In each phase of a vacuum switch, two upright rods must pull a horizontal contact stem shut. This part turns the one motion into the other.

Datum: its pivot axis and the phase's middle plane; x runs along the stem away from the contacts, z up, switch closed. The pivot is a fixed 10 mm pin between two pads 76 mm apart.

- Rods: one each side, inner faces 25.3 mm from the middle plane, on a 10 mm pin at x −30, z +20.
- Links to the stem: one each side, 5 mm thick, inner faces also at 25.3 mm, on separate 10 mm stub pins that this part holds at x +10, z −32.
- Between the links, at z −33, lie a spring 32.5 mm across and a crosshead 35 mm wide and 32 mm high. Both must stay free.

The links pull with 2,400 N together, the rods push with about 2,280 N. Each opening or closing turns the part 39° at spring speed, in dry gas. Make 6,000 a year.

The spring and crosshead occupy the middle, so the crank is a fork that straddles them. Two triangular cheeks, each 7 mm thick, stand 36 mm apart and clear the crosshead by 0.5 mm a side. They measure 50 mm outside, which leaves 0.3 mm to rods and links.

One hub, 20 mm across, joins the cheeks. It is 75.4 mm long and fills the space between the pads but for 0.3 mm at each end, so it places the crank sideways and keeps it from tilting. It passes about 7 mm above spring and crosshead.

Each link loads its eye with 1,200 N. Beside the 10 mm hole are two walls of 5 × 7 mm, so the straight pull gives 1,200 / 70 = 17 MPa. The link runs outside the cheek, though, and their middles are 3.5 + 0.3 + 2.5 = 6.3 mm apart. This bends the walls with another 1,200 × 6.3 / (10 × 7² / 6) = 93 MPa. The sum, 110 MPa, is still under a fifth of the steel's yield point of over 600 MPa. Wear matters more than strength. I therefore chose 42CrMo4, nitrided, with the bores reamed in line through both cheeks and honed last.

Investment casting gives fork and hub in one piece, and only the bores need cutting. At 6,000 a year it repays its wax tool.

The part in build123d (millimetres):

```python
"""Bell crank, drawn lying down: x is the brief's x, y is its z, and z runs along the pivot from the middle plane. With stock, it is as cast, before its bores are cut."""

from math import acos, atan2, cos, degrees, dist, radians, sin
from build123d import *

def polar(angle, r, aside=0.0, about=(0, 0)):
    """The point r along a ray and aside of it, anticlockwise."""
    a = radians(angle)
    return about[0] + r * cos(a) - aside * sin(a), about[1] + r * sin(a) + aside * cos(a)


def heading(a, b):
    return degrees(atan2(b[1] - a[1], b[0] - a[0])) % 360


SIDES = (-1, 1)
END_PLAY = 0.3
CHEEK_IN = 42
TRUNNION_W = 35
PIN_D = 10
BELL_ARM = (-30, 20)
BELL_STUB = (10, -32)
CRANK_W = 50
PIVOT_PAD = (28, 4)


def discs(d, *places, plane=Plane.XY):
    with BuildSketch(plane) as sketch:
        with Locations(*(places or [(0, 0)])):
            Circle(d / 2)
    return sketch.sketch


def web(*eyes, plane=Plane.XY):
    """The tangent outline round (x, y, radius) eyes, listed anticlockwise."""
    pairs = list(zip(eyes, eyes[1:] + eyes[:1]))
    normals = [heading(a, b) - degrees(acos((a[2] - b[2]) / dist(a[:2], b[:2]))) for a, b in pairs]
    with BuildSketch(plane) as sketch:
        with BuildLine():
            for (a, b), n, following in zip(pairs, normals, normals[1:] + normals[:1]):
                Line(polar(n, a[2], about=a), polar(n, b[2], about=b))
                CenterArc(b[:2], b[2], n, (following - n) % 360)
        make_face()
    return sketch.sketch


def foot_of(part, z):
    """The edges where bosses stand on the face at this height."""
    return [edge for face in part.faces().filter_by(Plane.XY).filter_by_position(Axis.Z, z - 0.01, z + 0.01) for wire in face.inner_wires() for edge in wire.edges()]


def level(z):
    return Plane.XY.offset(z)


stock = 0.0

cheek = level(TRUNNION_W / 2 + 0.5)
t = (CRANK_W - TRUNNION_W) / 2 - 0.5
with BuildPart() as crank:
    extrude(web((0, 0, 13), (*BELL_ARM, 10), (*BELL_STUB, 10), plane=cheek), t)
    mirror(about=Plane.XY)
    Cylinder(10, 2 * (CHEEK_IN - PIVOT_PAD[1] - END_PLAY))
    fillet([edge for s in SIDES for z in (CRANK_W / 2 - t, CRANK_W / 2) for edge in foot_of(crank, s * z)], 2)
    if not stock:
        extrude(discs(PIN_D, (0, 0), BELL_ARM, BELL_STUB), CHEEK_IN, both=True, mode=Mode.SUBTRACT)

result = crank.part
```
